In a battery-driven robot, three switches and a fuse stand in a row and share one supply. This part links them.

- M6 studs at 0, 47, 135 and 181 mm along one line, all with flat seats 13 mm across at the same height.
- Each stud is 11 mm high and takes a self-locking nut 7 mm high.
- A second row of studs, at other potentials, lies 30 mm to one side. Plastic barriers stand midway between the rows: 3 mm thick at the studs at 135 and 181 mm, 12 mm thick at the one at 47 mm.
- 48 V nominal, 25 A continuous; the pack is fused at 30 A.
- Devices may sit a few tenths of a millimetre out of place.
- Indoor air, some vibration; 3,000 a year.

One flat copper strip does it, laser cut with no bends, since all seats are level. It is 197 mm long, 14 mm wide and 1.9 mm thick.

The narrowest copper is beside a hole: (14 − 6.6) × 1.9 = 14 mm², so 25 A is 1.8 A/mm² and the bar stays cool. The width comes from the 13 mm seats, which it just covers. It also keeps 2 mm away from the thickest barrier. With the nut on top, 1.9 + 7 = 8.9 mm of the 11 mm stud is used, so the locking part is fully engaged.

Holes of 6.6 mm take up the devices' misplacement. The ends reach 8 mm past the outer holes' centres and have 4 mm corners. Tumbling takes off the burr.

The part in OpenSCAD (millimetres):

```openscad
// Long busbar. The stud at 0 mm lies at x = 93 here, and the others follow toward -x; the seats are at z = 0.

$fn = 96;

BREAKER_X = 93;
FUSE_X = 46;
CONTACTOR_XS = [-42, -88];
BAR_T = 1.9;
BAR_W = 14;

BAR_XS = [BREAKER_X, FUSE_X, CONTACTOR_XS[0], CONTACTOR_XS[1]];

eps = 0.01;

// Cylinders from z0 to z1.
module rounds(d, z0, z1, at = [[0, 0]]) {
    for (p = at)
        translate([p[0], p[1], z0])
            cylinder(d = d, h = z1 - z0);
}

// A block w by l from z0 to z1, with corners r.
module pad(w, l, r, z0, z1, at = [0, 0]) {
    translate([at[0], at[1], z0])
        linear_extrude(z1 - z0)
            offset(r)
                square([w - 2 * r, l - 2 * r], center = true);
}

difference() {
    pad(BAR_XS[0] - BAR_XS[3] + BAR_W + 2, BAR_W, 4, 0, BAR_T, [(BAR_XS[0] + BAR_XS[3]) / 2, 0]);
    rounds(6.6, -eps, BAR_T + eps, [for (x = BAR_XS) [x, 0]]);
}
```
